This end piece finishes a hollow drive shaft in a robot's forearm, joining a steel tube 30 mm across with a 24 mm bore to the gear that drives it with 51 N m at peak. Take the front face of the ball bearing behind it as datum and measure forward: the gear's hub, 35 mm bore with a key 6 x 6 x 20, covers 0 to 28 mm; a bearing 35 x 62 x 9 follows to 37 mm; a lip seal for a 35 mm shaft runs at 38 to 43 mm; and the tube's end lies 49 mm forward. A 20 mm shaft passes through, sealed against this part by a lip seal 20 x 26 x 4. The piece slides in rear end first through a 38 mm bore and the 35 mm seal, and must end 1 mm short of the datum. Heat may draw it, with gear and bearings, up to 1 mm forward through that seal. 600 a year.

Gear, bearing and seal all want 35 mm, so one ground seat of 35.01 mm serves the three. It runs from 1 mm, clear of the ball bearing, to 46 mm. Ahead of it the piece is 34.5 mm across, outside the grinding. Bare S355 is far softer than the 45 HRC that a lip seal asks at least, and the lip would wear a groove in it. So the seal's track, from 37 to 46 mm, is hard chrome, 0.05 mm thick once ground to 35.01 mm. The open keyway and the 0.5 mm chamfer at the rear end would cut the seal's lip on the way in, so a thin fitting sleeve with a tapered nose covers them; 36 mm across, it clears the 38 mm bore by 1 mm all round. The sleeve cannot pass the bearing's 35 mm bore, so the bearing goes on from behind, once the sleeve is through the seal and off.

The tube enters a socket 30.1 mm wide and 35 mm deep and is welded there. S355 welds readily, and the piece is turned from tube. Welding pulls the shaft out of line, so the seat and the seal's bore are ground only afterwards. The chrome too waits for the weld, and goes on a track first ground to 34.91 mm; put on before, it could be ground through.

The keyway is 3.5 mm deep and leaves 2 mm of wall over the 24 mm bore. It ends 7 mm from the datum, short of the 26 mm pocket for the inner seal, which starts at 5.5 mm; over the pocket only 1 mm would remain. At peak the key presses with 2 x 51 / 0.035 = 2.9 kN on 14 x 3.5 mm, or 60 MPa.

CAD program (OpenSCAD, mm):

```openscad
// Bend tail. z = 0 is the front face of the ball bearing behind it; forward is -z.

$fn = 96;

SNUG = 0.01;
FLOAT = 0.5;  // axial room beside the inner seal
GROWTH = 1;  // between the piece and the ball bearing behind it
SMALL_KEY = [6, 6, 20];
KEYWAY = 3.5;  // DIN 6885: depth in the shaft
BEARING_BORE = 35;  // 16007
CENTRE_SEAL = [20, 26, 4];
SOCKET_L = 35;

BEND_TUBE_BORE = 24;
BEND_SOCKET = 30.1;
BEND_TAIL_KEY = -17;
BEND_TAIL_L = 84;
BEND_TAIL_D = 34.5;
TAIL_SEAL = -GROWTH - CENTRE_SEAL[2] - FLOAT;
SEAT_D = BEARING_BORE + SNUG;  // k5
edge = 0.5;

// The seat is ground after welding; from -46 to -37, where the outer seal runs, its last 0.05 is hard chrome
module bend_tail() {
    rotate_extrude()
        polygon([
            // outside
            [BEND_TAIL_D / 2 - edge, -BEND_TAIL_L],
            [BEND_TAIL_D / 2, -BEND_TAIL_L + edge],
            [BEND_TAIL_D / 2, -48],
            [SEAT_D / 2, -46],
            [SEAT_D / 2, -GROWTH - edge],
            [SEAT_D / 2 - edge, -GROWTH],
            // inside
            [CENTRE_SEAL[1] / 2 + edge, -GROWTH],
            [CENTRE_SEAL[1] / 2, -GROWTH - edge],
            [CENTRE_SEAL[1] / 2, TAIL_SEAL],
            [BEND_TUBE_BORE / 2, TAIL_SEAL],
            [BEND_TUBE_BORE / 2, SOCKET_L - BEND_TAIL_L],
            [BEND_SOCKET / 2, SOCKET_L - BEND_TAIL_L],
            [BEND_SOCKET / 2, -BEND_TAIL_L + edge],
            [BEND_SOCKET / 2 + edge, -BEND_TAIL_L]
        ]);
}

module shaft_keyway(d, z, key = SMALL_KEY) {
    translate([d / 2 - KEYWAY, 0, z])
        rotate([0, 90, 0])
            linear_extrude(KEYWAY + 1)
                hull()
                    for (side = [-1, 1])
                        translate([side * (key[2] - key[0]) / 2, 0])
                            circle(d = key[0]);
}

difference() {
    bend_tail();
    shaft_keyway(BEARING_BORE, BEND_TAIL_KEY);
}
```
